The shin of a walking robot is a box with two side plates. Two cross members, one in front and one behind, keep the plates parallel and share the knee's load between them. One piece must serve in both places.

- The side plates' inner faces are 108 mm apart. At each member they have three countersunk M4 holes in a vertical row, 27 mm apart, the middle one at the member's centre, which is the datum.
- Each member passes 370 N along the shin from one plate to the other.
- The rear member sits 36 mm lower than the front one, turned half round. On its forward face it carries a cable clip with an M4 screw, 47 mm from the middle, on either side.
- That screw has to be reached from the front, through the front member.
- Up to 85 mm of height is free.

Yearly need: 20.

The load asks for depth along the shin and little else. I take 8 mm 6061 plate, 108 x 70 mm, and mill two pockets that leave a 1.5 mm floor, 3 mm rims and a 3 mm rib in the middle. At a pocket's outer end the bending is 370 x 41 = 15 N m, which gives about 6 MPa.

The ends stay solid for 13 mm, so three M4 threads, 8 mm deep, fit into each edge. The plate's 8 mm thickness leaves 2 mm beside each thread.

For the clip I use the 36 mm offset between the two places. The M4 hole sits 18 mm above the centre and an 8.5 mm driver hole 18 mm below it, both 47 mm out on each side. The front piece's driver hole then lines up with the rear piece's thread, and one part does both jobs.

The model, in CadQuery:

```python
"""Shin web."""

import cadquery as cq

PITCH = {2.5: 0.45, 3: 0.5, 4: 0.7, 5: 0.8, 6: 1.0}
BIG_HORN = 54
WEB_T = 8
WEB_L = 70
WEB_STEP = 27
WEBS = [(-37, -87), (31, -123)]  # middles of the front and rear web
WEB_CLIP_X, WEB_WAY = 47, 8.5  # the loom's clip on the rear web, and the driver's way to it through the front one
BOTH = (1, -1)

WEB_CLIPS, WEB_WAYS = ([(s * WEB_CLIP_X, k * (WEBS[0][1] - WEBS[1][1]) / 2) for s in BOTH] for k in BOTH)


def tap(body, plane, points, size, depth):
    """A blind thread, and its core hole three pitches deeper."""
    return (
        body.copyWorkplane(cq.Workplane(plane))
        .pushPoints(points)
        .hole(size, depth)
        .pushPoints(points)
        .hole(size - PITCH[size], depth + 3 * PITCH[size])
    )


part = cq.Workplane("XY").box(2 * BIG_HORN, WEB_T, WEB_L)

pockets = (
    cq.Workplane("XZ", origin=(0, -WEB_T / 2 + 1.5, 0))
    .pushPoints([(s * (1.5 + 41) / 2, 0) for s in BOTH])
    .rect(41 - 1.5, WEB_L - 6)
    .extrude(-(WEB_T - 1.5))
    .edges("|Y")
    .fillet(6)
)
part = part.cut(pockets)

for s in BOTH:
    end = cq.Plane(origin=(s * BIG_HORN, 0, 0), xDir=(0, 1, 0), normal=(s, 0, 0))
    part = tap(part, end, [(0, k * WEB_STEP) for k in (-1, 0, 1)], 4, 8)

part = (
    part.copyWorkplane(cq.Workplane("XZ", origin=(0, -WEB_T / 2, 0)))
    .pushPoints(WEB_CLIPS)
    .hole(4, WEB_T)
    .pushPoints(WEB_WAYS)
    .hole(WEB_WAY, WEB_T)
)

result = part
```
